The drone's battery drops into its bay from above, and two small catches stop it from jumping out. Design the catch, to be worked by a gloved finger without tools.

Datum is the catch's pivot at the deck's surface. A steel bush, 8 mm outside and 16 mm high, stands there; a 15 mm washer is screwed down on top of it. Between catch and washer goes an O-ring, 8 x 2.5 mm, which must be squeezed to 2 mm so that the catch stays where it is turned.

The battery has a shoulder 6 mm high, whose edge is 9 mm from the pivot. Its side wall rises 22 mm from the pivot. Turned away, the catch must clear the shoulder completely.

Allow 100 N upward on each catch for jolts. It meets spray, dust and washing. We need 600 a year.

This is a turn-button: a round body on the bush, with a nose that swings over the battery's shoulder.

The bush is 16 mm high and the squeezed ring takes 2, so the body is 14 mm high. It is 14 mm across, which leaves 2 mm to the shoulder's edge when the nose is turned away. The 8.5 mm bore turns freely on the 8 mm bush.

The nose starts 6.2 mm above the deck, 0.2 over the shoulder, and reaches 20 mm from the pivot. That gives 11 mm of overlap and stays 2 mm off the battery's wall. It is 7.8 mm thick and about 11.6 wide where it leaves the body. With 100 N in the middle of the overlap, the stress there is 100 x 7.5 / 118 = 6 MPa, little for nylon. The tip's corners are rounded for the finger.

So small a part is cheaply sintered from PA12 powder, without a mould, and dyed.

CAD program (OpenSCAD, mm):

```openscad
// Battery catch.

$fn = 96;

eps = 0.01;

SHOULDER_H = 6;
CATCH_H = 14;
CATCH_BUSH = [5.3, 8, 16];

NOSE_L = 20;
NOSE_ROOT = 6.5;  // half widths
NOSE_TIP = 4.5;
NOSE_R = 4;

module nose_outline() {
    slope = (NOSE_ROOT - NOSE_TIP) / NOSE_L;
    x = -NOSE_L + NOSE_R;
    // the tip's roundings touch the end and the tapered sides
    y = NOSE_ROOT + slope * x - NOSE_R * sqrt(1 + slope * slope);
    hull() {
        polygon([[0, -NOSE_ROOT], [0, NOSE_ROOT], [x, 0]]);
        for (side = [-1, 1])
            translate([x, side * y]) circle(NOSE_R);
    }
}

// A turn-button whose nose lies over the battery's shoulder.
module battery_catch() {
    difference() {
        union() {
            cylinder(r = 7, h = CATCH_H);
            translate([0, 0, SHOULDER_H + 0.2])
                linear_extrude(CATCH_H - SHOULDER_H - 0.2) nose_outline();
        }
        translate([0, 0, -eps])
            cylinder(d = CATCH_BUSH[1] + 0.5, h = CATCH_H + 2 * eps);
    }
}

battery_catch();
```
